A rover's battery has twelve cells standing between two trays, one below and one upside down on top. Design one tray that serves in both places. Datum: centre of its back, mm.

- Cells: 18.4 x 65, two rows of six, 19.4 apart both ways; 564 g in all. Launch puts 234 N on them in any direction.
- Inner floors of the two trays are 67 apart.
- Live strips, 0.3 thick, join the cell ends; they reach 5 past the outer cell centres.
- Seven leads leave through the back at y 0, x 0, ±19.4, ±38.8 and ±48.5. Gas from a failed cell must get out too.
- Posts: M3 at x ±60, y ±34, 60 long between the trays.
- On the upper tray a protection board is held by M2 screws at x ±51, y -29.
- A heater 38 high goes round the cells' middle.

Six a year.

The tray touches live strips and carries the cells, so it must insulate and be stiff. I mill it from phenolic laminate; six a year don't pay for a mould.

A wall that stands 14 mm above the tray's back grips each cell's end. Its scalloped inside, cut to 18.7 mm, leaves 0.15 mm round each cell for adhesive and keeps the cells 1 mm apart. Two such walls leave 42 mm free between them, enough for the heater. The middle of the pocket is open, 108 x 30.4 mm, to take the strips.

The floor is only 1.5 mm thick, as the plate round it, 130 x 78 x 5 mm, carries the load to the four posts. Notches 92 mm wide are cut into the plate's long sides, where nothing is fastened.

Seven 6 mm holes let out leads and gas. The two M2 holes are tapped through the 5 mm plate.

CAD program (CadQuery, mm):

```python
"""Battery tray. One under the cells, one upside down on them. The cells are bonded into its scalloped wall, 1 mm apart; the holes let leads and gas out"""

import cadquery as cq

CLEAR = {1.6: 1.8, 2: 2.2, 2.5: 2.7, 3: 3.4, 4: 4.3, 5: 5.5}
POSTS = [(s * 60, t * 34) for s in (-1, 1) for t in (-1, 1)]
TRAY_W, TRAY_L, TRAY_T, TRAY_R, TRAY_FLOOR = 130, 78, 5, 5, 1.5
CUP_H, CUP_R, NOTCH_W, LEAD_HOLE_D = 14, 12, 92, 6
CELL_PITCH = 19.4
CUP_D = 18.7
COLUMNS = 6
ROWS = 2
COLUMN_X = [(k - (COLUMNS - 1) / 2) * CELL_PITCH for k in range(COLUMNS)]
ROW_Y = [(k - (ROWS - 1) / 2) * CELL_PITCH for k in range(ROWS)]
LINK_LAP = 5
LEAD_X = [COLUMN_X[0], *(x + CELL_PITCH / 2 for x in COLUMN_X[:-1]), COLUMN_X[-1]]
PROTECTOR_PITCH = 102
PROTECTOR_Y = -29
PROTECTOR_HOLES = [(s * PROTECTOR_PITCH / 2, PROTECTOR_Y) for s in (-1, 1)]


def cell_pocket():
    floor = cq.Workplane("XY", origin=(0, 0, TRAY_FLOOR))
    cells = floor.rarray(CELL_PITCH, CELL_PITCH, COLUMNS, ROWS).circle(CUP_D / 2).extrude(CUP_H)
    links = floor.rect(2 * (COLUMN_X[-1] + LINK_LAP) + 1, 2 * (ROW_Y[-1] + LINK_LAP) + 1).extrude(CUP_H)
    return links.union(cells)


def rounded_block(width, length, height, radius):
    return (
        cq.Workplane("XY")
        .box(width, length, height, centered=(True, True, False))
        .edges("|Z")
        .fillet(radius)
    )


def tray_plate():
    plate = rounded_block(TRAY_W, TRAY_L, TRAY_T, TRAY_R)
    notch = rounded_block(NOTCH_W, TRAY_L - 2 * (ROW_Y[-1] + CUP_R) - 1, TRAY_T, CUP_R / 2)
    for y in (-TRAY_L / 2, TRAY_L / 2):
        plate = plate.cut(notch.translate((0, y, 0)))
    return plate


tray = (
    tray_plate()
    .union(rounded_block(2 * (COLUMN_X[-1] + CUP_R), 2 * (ROW_Y[-1] + CUP_R), CUP_H, CUP_R))
    .cut(cell_pocket())
)
for d, holes in ((LEAD_HOLE_D, [(x, 0) for x in LEAD_X]), (CLEAR[3], POSTS), (2, PROTECTOR_HOLES)):  # the last are tapped M2
    tray = tray.copyWorkplane(cq.Workplane("XY", origin=(0, 0, CUP_H))).pushPoints(holes).hole(d)

result = tray
```
